In a 600 V circuit breaker, pairs of these links push the live contact carriers shut from cranks on an earthed shaft, so they must carry force and insulate at once. Each joins two pins of 10, 87 between centres, and lies beside a crank 15 thick and a lug that measures 15 with its eccentric; the pins' retaining clips are 16 across. Closed, the contact springs turn a carrier back with 125 N m on a lever of 57, which presses 2.2 kN through the pair for as long as the breaker stays shut. Creepage to earth must be at least 20 and the insulation is tested at 2200 V, in the warm air beside the contacts; six go into a breaker, 3,600 a year.

Steel links would join the live carriers to earth, so the link itself is the insulator. Glass-epoxy laminate takes the lasting compression, and a flat shape can be routed from sheet with no tool to pay for.

Each link carries half of 2.2 kN, 1.1 kN. On a 10 pin in 4 thickness that is 1100 / (10 x 4) = 28 MPa of bearing pressure.

Buckling sets the thickness. Taking 18 GPa for the laminate, a strip 22 x 4 and 87 long between pins buckles at about 2.7 kN. At 3 thick it would do so at 1.2 kN, hardly above the load.

The ends are rounded to 11 about the holes, which leaves 6 of laminate round each pin, and the sides run straight between them. Between the clips lie 87 - 16 = 71 of bare surface, and on the inner face, between crank and lug, still more than 50, well over the 20 asked for.

The part in OpenSCAD (millimetres):

```openscad
// Insulating link.

$fn = 96;

POLE_LINK = 87;
LINK_T = 4;
PIN_D = 10;

radius = 11;
eps = 0.01;

// Two round ends and the tangents between them.
module arm(a, radius_a, b, radius_b) {
    hull() {
        translate(a) circle(r = radius_a);
        translate(b) circle(r = radius_b);
    }
}

// A plate with a hub at the origin and an arm to the end at place.
module lever(t, hub, bore, place, end_radius, hole) {
    difference() {
        linear_extrude(height = t)
            arm([0, 0], hub, place, end_radius);
        translate([0, 0, -eps])
            cylinder(d = bore, h = t + 2 * eps);
        translate([place[0], place[1], -eps])
            cylinder(d = hole, h = t + 2 * eps);
    }
}

lever(LINK_T, radius, PIN_D, [POLE_LINK, 0], radius, PIN_D);
```
